This tray carries a solar laminate on its face and a camera's battery behind, outdoors, within 280 × 210 mm. From the centre of its front rim, y up the slope: the laminate is 230 × 165 × 2.5 mm, its wires leave at (−48, 49), and it reaches 70 °C while the cells should stay cooler. The battery pack, six cells in a row, is 111 × 69 × 18.8 mm, centred at (0, −10). A 76 × 24 mm charging board is centred at (0, 49), with 2.2 mm screws at ±34 and ±8 from there. A lid lies 33.6 mm behind the rim, with M3 screws at x ±69.5, y −48, 4 and 56, and at x ±25, y −64.5 and 72.5. It presses a seal on a wall 32 mm behind the rim, whose middle line is 124 × 122 mm round (0, 4). The lid takes the 35 N wind load and will be reopened.

Glass and plastic grow differently: at a corner, 142 mm × 50 K × 85 × 10⁻⁶ = 0.6 mm. The laminate therefore lies on a 6 mm ledge, on 1 mm foam tape that can shear, with 1.5 mm free all round.

To keep its heat from the cells, the floor lies 7 mm below the glass. Ten slots of 26 × 5 mm near the upper and lower edges let air rise through. Tall ribs run up the slope with the air; the cross ribs are only 2.5 mm high.

The tray is one ASA moulding, 245 × 180 mm, with a rounded rim hollowed from behind. The same piece forms the battery well, with cradles shaped to the cells and a stop at each end of the pack.

Screws cut into plastic wear out with reopening, so the lid's ten 8 mm bosses have 4 mm holes for melted-in brass inserts. Ribs tie the bosses to the well.

The part in CadQuery (millimetres):

```python
"""Panel tray."""

from math import radians, tan
import cadquery as cq

WALL, THIN, RIB, DRAFT = 2.2, 2, 1.3, 0.6
LEAN = tan(radians(DRAFT))
SMALL, MEDIUM, LARGE = 2.2, 2.9, 3.5  # tapping screws
PILOT = {SMALL: 1.75, MEDIUM: 2.35, LARGE: 2.85}
BOSS = {SMALL: 4.5, MEDIUM: 6, LARGE: 7.5}
PANEL_W, PANEL_L, TRAY_H, FRAME, LEDGE = 245, 180, 13, 6, -4
TAPE_T = 1
LEDGE_W = 6
AIR_GAP, TRAY_RIBS = 7, (70, 52)  # air that rises through this gap keeps the laminate's heat from the cells
AIR_SLOTS, AIR_SLOT = [(x, y) for x in (-85, -52, 0, 52, 85) for y in (-73.5, 73.5)], (26, 5, 2)
FLOOR = LEDGE - AIR_GAP - WALL
WELL_W, WELL_L, WELL_R, WELL_Y, WELL_Z = 122, 120, 6, 4, FLOOR - 18.8  # battery well
LID_Z = WELL_Z - 1.6
LID_BOSSES = [
    cq.Location((0, WELL_Y, 0)) * cq.Location((0, 0, 0), (0, 0, 1), a + turn) * cq.Location((-out, along, 0))
    for a in (0, 180)
    for turn, out, row in ((0, 69.5, (-52, 0, 52)), (90, 68.5, (-25, 25)))
    for along in row
]
INSERT_D = 4
INSERT_BOSS = 8
INSERT_HOLE_L = 7.5
CELLS, CELL_PITCH, CELL_D, PACK_L, PACK_Y, PACK_Z = 6, 18.4, 18.8, 69, WELL_Y - 14, FLOOR - 10.3  # 18650 cells, welded and sleeved
CRADLES = [PACK_Y - 20, PACK_Y + 20]
CRADLE_Z = PACK_Z + 3.5
CHARGER_Y = WELL_Y + 45
CHARGER_Z = FLOOR - 5.8
CHARGER_HOLES = [(x, CHARGER_Y + y) for x in (-34, 34) for y in (-8, 8)]
SOLAR_HOLE, SOLAR_BOSS, SOLAR_BORE = (-48, CHARGER_Y), 12.5, 8  # for the laminate's wires


def cone(d0, d1, z0, z1):
    return cq.Workplane(
        obj=cq.Solid.makeCone(d0 / 2, d1 / 2, abs(z1 - z0), cq.Vector(0, 0, z0), cq.Vector(0, 0, z1 - z0))
    )


def boss(d, tip, root):
    """A drafted boss or cored well, d across at its tip."""
    return cone(d, d + 2 * LEAN * abs(root - tip), tip, root)


def pilot(screw, mouth, floor):
    return cone(PILOT[screw], PILOT[screw] - 2 * LEAN * abs(floor - mouth), mouth, floor)


def prism(outline, z0, z1, draft=DRAFT):
    """The outline lies at z0 and narrows by its draft toward z1."""
    plane = cq.Plane(origin=(0, 0, z0), xDir=(1, 0, 0), normal=(0, 0, 1 if z1 > z0 else -1))
    return cq.Workplane(plane).placeSketch(outline).extrude(abs(z1 - z0), taper=draft)


def rect(w, l, r=0):
    sketch = cq.Sketch().rect(w, l)
    return sketch.vertices().fillet(r) if r else sketch


def place(body, points):
    """A copy of the body at each point."""
    shape = body.val()
    return cq.Workplane("XY").pushPoints(points).eachpoint(lambda loc: shape.moved(loc))


def make_pack():
    outline = (
        cq.Sketch()
        .rect((CELLS - 1) * CELL_PITCH, CELL_D / 2)
        .rarray(CELL_PITCH, 1, CELLS, 1)
        .circle(CELL_D / 2)
        .clean()
    )
    return cq.Workplane("XZ", origin=(0, PACK_Y - PACK_L / 2, PACK_Z)).placeSketch(outline).extrude(-PACK_L)


tray = prism(rect(PANEL_W, PANEL_L, 7), -TRAY_H, 0, draft=1).faces(">Z").edges().fillet(4)
tray = tray.cut(prism(rect(PANEL_W - 2 * THIN, PANEL_L - 2 * THIN, 5), -TRAY_H, -2.8, draft=1))
steps = ((FRAME, LEDGE - TAPE_T, 0.5), (FRAME + LEDGE_W, LEDGE - AIR_GAP, 3))
for (inset, z, r), top in zip(steps, (-2, LEDGE - TAPE_T)):
    outline = rect(PANEL_W - 2 * (inset - THIN), PANEL_L - 2 * (inset - THIN), r + THIN)
    tray = tray.union(prism(outline, top, z - WALL))
for inset, z, r in steps:
    tray = tray.cut(prism(rect(PANEL_W - 2 * inset, PANEL_L - 2 * inset, r), 0, z))

# ribs under the laminate
long_rib = prism(rect(PANEL_W - 2 * (FRAME + LEDGE_W) + 1, RIB + 0.2), LEDGE - AIR_GAP, LEDGE - AIR_GAP + 2.5)
tray = tray.union(place(long_rib, [(0, -TRAY_RIBS[1] / 2), (0, TRAY_RIBS[1] / 2)]))
cross_rib = prism(rect(RIB + 0.2, PANEL_L - 2 * (FRAME + LEDGE_W) + 1), LEDGE - AIR_GAP, LEDGE - TAPE_T)
tray = tray.union(place(cross_rib, [(-TRAY_RIBS[0] / 2, 0), (TRAY_RIBS[0] / 2, 0)]))
tray = tray.cut(place(prism(rect(*AIR_SLOT), LEDGE - AIR_GAP, FLOOR), AIR_SLOTS))

# lid bosses
gusset = prism(rect(6, RIB + 0.3), FLOOR, WELL_Z + 5).translate((4, 0, 0))
insert_hole = cq.Workplane("XY", origin=(0, 0, LID_Z)).circle(INSERT_D / 2).extrude(INSERT_HOLE_L)
core = boss(INSERT_BOSS - 2 * RIB, LID_Z + INSERT_HOLE_L + THIN, LEDGE - AIR_GAP)
tray = (
    tray.union(place(gusset, LID_BOSSES))
    .union(place(boss(INSERT_BOSS, LID_Z, FLOOR), LID_BOSSES))
    .cut(place(insert_hole, LID_BOSSES))
    .cut(place(core, LID_BOSSES))
)

# battery well
well = prism(rect(WELL_W + 2 * WALL + 0.2, WELL_L + 2 * WALL + 0.2, WELL_R + WALL), FLOOR, WELL_Z)
tray = tray.union(well.translate((0, WELL_Y, 0)))
tray = tray.cut(prism(rect(WELL_W, WELL_L, WELL_R), WELL_Z, FLOOR).translate((0, WELL_Y, 0)))

# cradles
pack = make_pack()
cradle = prism(rect(WELL_W + 1, RIB + 0.2), FLOOR, CRADLE_Z)
for y in CRADLES:
    tray = tray.union(cradle.translate((0, y, 0)).cut(pack))

# end stops
stop = prism(rect(WELL_W + 1, RIB + 0.3), FLOOR, PACK_Z)
stop_y = (PACK_L + RIB + 1) / 2
tray = tray.union(place(stop, [(0, PACK_Y - stop_y), (0, PACK_Y + stop_y)]))

tray = tray.union(place(boss(BOSS[SMALL], CHARGER_Z, FLOOR), CHARGER_HOLES))
tray = tray.cut(place(pilot(SMALL, CHARGER_Z, FLOOR), CHARGER_HOLES))

# taped to the laminate round its wires
tray = tray.union(place(boss(SOLAR_BOSS, LEDGE - TAPE_T, LEDGE - AIR_GAP), [SOLAR_HOLE]))
tray = tray.cut(place(boss(SOLAR_BORE, FLOOR, LEDGE - TAPE_T), [SOLAR_HOLE]))

result = tray
```
